The guard rail at each end of a carrier's deck needs a foot that ties its uprights together and holds them down, yet comes off for service.
- Uprights, from the middle: two round tubes of 22 mm at 258 mm each way, two square tubes of 20 mm at 116 mm each way. All are welded on and closed at the top.
- Deck: flat sheet over a 30 mm wide tube, with M6 threads in line at 0 and 190 mm each way. Their places scatter by up to a millimetre. The screws' collars are 13.6 mm wide.
- Load: 250 N pushing outward on the rail, 150 mm up.
- Hands and cargo touch it. Rain.
- 600 a year.

A flat strip, 552 x 36 x 3 mm, passes under all four uprights and reaches 7 mm past the outer ones for the weld. It is laser-cut, so outline and holes come in one cut.

The push makes 37.5 N m, or about 9.4 N m at each upright, which twists the strip on its way to the nearest screw: 3 x 9,400 / (36 x 9) = 87 MPa. S355 yields at about 205 MPa in shear, which leaves room for a knock from a crate.

The three screw holes are 8 mm, so they take the scatter of the threads, and the 13.6 mm collars still cover them. A 6 mm hole under each upright vents the closed tube during welding and coating. The corners are rounded to 6 mm for hands.

The model, in build123d:

```python
"""End strip."""

from build123d import *

END_HOOP = 516
END_POSTS = 232
END_SCREWS = (-190, 0, 190)
STRIP_W, STRIP_T, STRIP_END = 36, 3, 18
STRIP_HOLE = 8
SIDES = (-1, 1)


def pair(x, centre=(0, 0)):
    return [(centre[0] + i * x / 2, centre[1]) for i in SIDES]


span = END_HOOP
posts = END_POSTS
screws = END_SCREWS

with BuildPart() as foot:
    with BuildSketch():
        RectangleRounded(span + 2 * STRIP_END, STRIP_W, 6)
        with Locations(*[(x, 0) for x in screws]):
            Circle(STRIP_HOLE / 2, mode=Mode.SUBTRACT)
        with Locations(*pair(span), *pair(posts)):  # vents under the tubes
            Circle(3, mode=Mode.SUBTRACT)
    extrude(amount=STRIP_T)

result = foot.part
```
